The lidar of a mapping drone gives off 6.5 W and is cooled through its base. Design that base. Its upper face, at the lidar's axis, is the datum.

- Lidar: 65 x 65 mm, four M3 threads at (±18, ±24) reached from below, and two locating holes, 3.2 mm wide and 2.2 mm deep, at (±22, 0). Its maker asks for metal 3 mm thick with at least 10,000 mm² in free air.
- Support below: an open nylon tower, 68 x 82 mm, with M3 threads at (±29, ±36.5) and 2.8 mm pegs at (29, 30) and (−29, −30). Its sides are open over a width of 47 mm, down to 23.5 mm below the datum. Arches in its two ends, 32 mm wide and up to 12 mm below the datum, let air in under the base.
- The lidar must come off together with this part, by screws reached from above.
- Nothing may stand up into the lidar's view.
- Air up to 40 °C; 100 a year.

A flat 68 x 82 mm plate falls short: 2 × 68 × 82 − 65 × 65 leaves 6,900 mm² on its faces. Growing upward would block the view, so two wings fold down into the tower's open sides. Each is 44 mm wide and reaches 22 mm below the top face, 1.5 mm clear of the opening all round. The total in air is then about 10,200 mm² by estimate, only 2% over the demand.

One piece of 3 mm 5052-H32 carries heat into the wings without a joint, and it bends safely on a 4 mm inside radius. It is laser-cut, with relief slots 3 mm wide at the ends of each bend.

Two reamed 2.98 mm holes at (±22, 0) grip 3 mm dowels that locate the lidar. They are drilled and reamed after bending, since their edges lie only 3.5 mm from the bends, which would pull them out of round. The screw holes are 3.4 mm. The four for the tower lie outside the lidar's body, so a driver reaches them from above.

CAD program (CadQuery, mm):

```python
"""Heat plate. The lidar's metal base, 3 thick with 10,000 mm2 in the air: its underside is open, and two wings hang in the tower's sides. z = 0 is its underside; the datum, its upper face, is at z = 3"""

import math

import cadquery as cq

CORNERS = [(-1, -1), (1, -1), (1, 1), (-1, 1)]  # rear left, rear right, front right, front left
SIDES = (-1, 1)
M3_CLEAR = 3.4
HEAT_PLATE_T = 3
WINDOW_R = 4
LIDAR_HOLES, LIDAR_PEG_X = (36, 48), 22  # four M3 on 48 x 36
DOWEL_HOLE = 2.98
MOUNT_W = 68
MOUNT_R = 5
MOUNT_L = 82
MOUNT_HOLES = (58, 73)
MOUNT_PEG = (29, 30)
WING_W = 44
WING_H = 22
WING_BEND_R = 4
WING_START = MOUNT_W / 2 - HEAT_PLATE_T - WING_BEND_R
PEG_HOLE = 3.2


def square(width, length, y=0):
    return [(sx * width / 2, y + sy * length / 2) for sx, sy in CORNERS]


MOUNT_PEGS = [(side * MOUNT_PEG[0], side * MOUNT_PEG[1]) for side in SIDES]
LIDAR_PEGS = [(side * LIDAR_PEG_X, 0) for side in SIDES]


def heat_plate_top():
    """The heat plate's face under the lidar, as far as its two bends."""
    return (
        cq.Workplane("XY")
        .rect(MOUNT_W, MOUNT_L)
        .extrude(HEAT_PLATE_T)
        .edges("|Z")
        .fillet(MOUNT_R)
        .pushPoints([(side * MOUNT_W / 2, 0) for side in SIDES])
        .rect(MOUNT_W - 2 * WING_START, WING_W + HEAT_PLATE_T)
        .cutBlind(HEAT_PLATE_T)
        .pushPoints(square(MOUNT_W, WING_W + HEAT_PLATE_T))  # bend reliefs
        .slot2D(MOUNT_W - 2 * WING_START + HEAT_PLATE_T, HEAT_PLATE_T)
        .cutBlind(HEAT_PLATE_T)
        .edges("|Z")
        .filter(lambda e: abs(e.Center().x) > MOUNT_W / 2 - 0.01 and abs(e.Center().y) < MOUNT_PEG[1])
        .fillet(1.5)
        .pushPoints(square(*LIDAR_HOLES) + square(*MOUNT_HOLES))
        .circle(M3_CLEAR / 2)
        .cutBlind(HEAT_PLATE_T)
        .pushPoints(MOUNT_PEGS)
        .circle(PEG_HOLE / 2)
        .cutBlind(HEAT_PLATE_T)
        .pushPoints(LIDAR_PEGS)
        .circle(DOWEL_HOLE / 2)
        .cutBlind(HEAT_PLATE_T)
    )


def heat_plate_wing():
    """The right wing with its bend."""
    outer = WING_BEND_R + HEAT_PLATE_T
    bottom = HEAT_PLATE_T - WING_H
    mid = math.sqrt(0.5)
    return (
        cq.Workplane("XZ")
        .moveTo(WING_START, 0)
        .lineTo(WING_START, HEAT_PLATE_T)
        .threePointArc(
            (WING_START + outer * mid, -WING_BEND_R + outer * mid),
            (WING_START + outer, -WING_BEND_R),
        )
        .lineTo(WING_START + outer, bottom)
        .lineTo(WING_START + WING_BEND_R, bottom)
        .lineTo(WING_START + WING_BEND_R, -WING_BEND_R)
        .threePointArc(
            (WING_START + WING_BEND_R * mid, -WING_BEND_R + WING_BEND_R * mid),
            (WING_START, 0),
        )
        .close()
        .extrude(WING_W / 2, both=True)
        .edges("|X and <Z")
        .fillet(WINDOW_R)
    )


top, wing = heat_plate_top(), heat_plate_wing()

result = top.union(wing).union(wing.rotate((0, 0, 0), (0, 0, 1), 180))
```
